The rear eye of a large air cylinder hangs on a pin between two cheeks. A part on each side of the eye keeps it in the middle, so that the rod pushes straight.

- Pin: 25 mm in diameter
- Cheeks: 104 mm between their inner faces, with a tolerance of some tenths
- Eye: 70 mm wide, centred, 52 mm in outside diameter; its bush is 28 mm outside and must not be pushed along its bore
- The eye swings slowly as the cylinder works and must not be pinched
- Side force: only what a slight misalignment makes
- Quantity: 120 a year, two for each machine

There is 17 mm between eye and cheek on each side. A plain ring fills it, turned and parted off from S235 bar and then zinc-plated.

The ring is 16.7 mm long. The 0.3 mm of play on each side takes up the cheeks' tolerance, so the eye can swing freely, and the cylinder can still shift only a little.

The bore is 25.2 mm, so the ring slips over the pin during assembly, while the cylinder is being held in place. The outside is 35 mm. That reaches 3.5 mm beyond the bush all round, so side force goes into the eye and doesn't push the bush out, and it stays well within the eye's 52 mm. All edges have a 0.5 mm chamfer, which keeps burrs off the rubbing faces.

CAD program (build123d, mm):

```python
"""Cylinder spacer."""

from functools import cache
from build123d import *

LEAD_IN = 0.5
FORK_IN = 52
PIN_D = 25
REAR_EYE_W = 70
SIDES = (-1, 1)


def chamfered(profile):
    """The points (radius, z) of a turned profile, given as corners (diameter, z) or (diameter, z, chamfer)."""
    spots, points = [Vector(p[0] / 2, p[1]) for p in profile], []
    for k, corner in enumerate(profile):
        if len(corner) == 3:
            points += [spots[k] + (spots[(k + step) % len(spots)] - spots[k]).normalized() * corner[2] for step in SIDES]
        else:
            points.append(spots[k])
    return [(p.X, p.Y) for p in points]


def half_section(profile):
    return Face(Wire.make_polygon([(r, 0, z) for r, z in chamfered(profile)]))


def sleeve(bore, d, length, edge=LEAD_IN):
    """The profile of a plain ring with its edges broken."""
    return [(bore, 0, edge), (d, 0, edge), (d, length, edge), (bore, length, edge)]


def turned(profile):
    with BuildPart() as piece:
        revolve(half_section(profile), Axis.Z)
    return piece.part


CYLINDER_SPACER = sleeve(PIN_D + 0.2, 35, FORK_IN - REAR_EYE_W / 2 - 0.3)


@cache
def make_cylinder_spacer():
    return turned(CYLINDER_SPACER)


result = make_cylinder_spacer()
```
